- Joins the tops of four posts on a cart and carries the rope isolators of a floating camera mast.
- Datum: ring centre; angles from the x axis.
- Posts: below, at 0°, 90°, 180° and 270° on a 190 mm radius. Their sockets have 40 mm flanges and M5 threads 25 mm to each side.
- Isolators: eight blocks on top, 45° apart from 0°, on a 170 mm radius; M4 threads 10 mm to each side, screwed from below.
- Stop button: 22 mm body at 67.5°, radius 188.
- Small camera beneath: M4 screws at (98, 150) and (138, 150).
- During assembly a drum 240 mm across passes down through the middle.
- Load: 18 kg mast, 3 g bumps, 530 N in all.
- Make 20 a year; indoor use.

Posts, isolators and button all lie between radii of 164 and 210 mm, so a flat ring of 424 mm outside and 316 mm bore reaches them all. The bore leaves 38 mm round the drum as it is lowered. I cut it by laser from 6 mm 6061-T6 and finish the holes by drilling.

Each quarter between posts carries about 132 N over an arc of 298 mm. Taken as a straight beam, 132 × 298 / 8 = 4,900 N mm on a 54 × 6 mm section gives 15 MPa, before twist. That leaves a wide margin.

The isolator screws need care. At the four post positions their heads reach under the socket flanges, so a raised head would hold the socket off the ring. All sixteen holes are countersunk from below. The small camera's holes are tapped in the ring, and the button has a 22.3 mm hole.

The part in CadQuery (millimetres):

```python
"""Lower ring."""

import math
import cadquery as cq

CLEAR = {2: 2.4, 2.5: 2.9, 3: 3.4, 4: 4.5, 5: 5.5, 6: 6.6, 8: 9.0}


def polar(r, angle):
    return r * math.cos(math.radians(angle)), r * math.sin(math.radians(angle))


POST_R = 190
POSTS = 4
SOCKET_SCREW = 25
RING_D = 424
RING_BORE = 316
RING_T = 6
ISOLATORS = 8
LOWER_R = 170
BLOCK_SCREW = 10
STOP_AT, EYE_AT = polar(188, 67.5), (118, 150)  # on and under the ring, between the isolators


def spread(count, points):
    """Where the points of a piece lie at each of its places."""
    places = [cq.Location((0, 0, 0), (0, 0, 1), 360 * k / count) for k in range(count)]
    return [(at * cq.Location(p)).toTuple()[0] for at in places for p in points]


SOCKET_HOLES = [(POST_R, -SOCKET_SCREW, 0), (POST_R, SOCKET_SCREW, 0)]
BLOCK_HOLES = [(LOWER_R, y, 0) for y in (-BLOCK_SCREW, BLOCK_SCREW)]
EYE_SCREWS = [(EYE_AT[0] + way * 20, EYE_AT[1]) for way in (-1, 1)]

ring = (
    cq.Workplane("XY")
    .circle(RING_D / 2)
    .circle(RING_BORE / 2)
    .extrude(RING_T)
    .faces(">Z")
    .workplane(origin=(0, 0, 0))
    .pushPoints(spread(POSTS, SOCKET_HOLES))
    .hole(CLEAR[5])
    .pushPoints([STOP_AT])
    .hole(22.3)
    .pushPoints(EYE_SCREWS)
    .hole(4)
)

# Clearance holes for ISO 10642 heads.
ring = (
    ring.faces("<Z")
    .workplane(origin=(0, 0, 0))
    .pushPoints(spread(ISOLATORS, BLOCK_HOLES))
    .cskHole(CLEAR[4], 2 * 1.12 * 4, 90)
)

result = ring
```
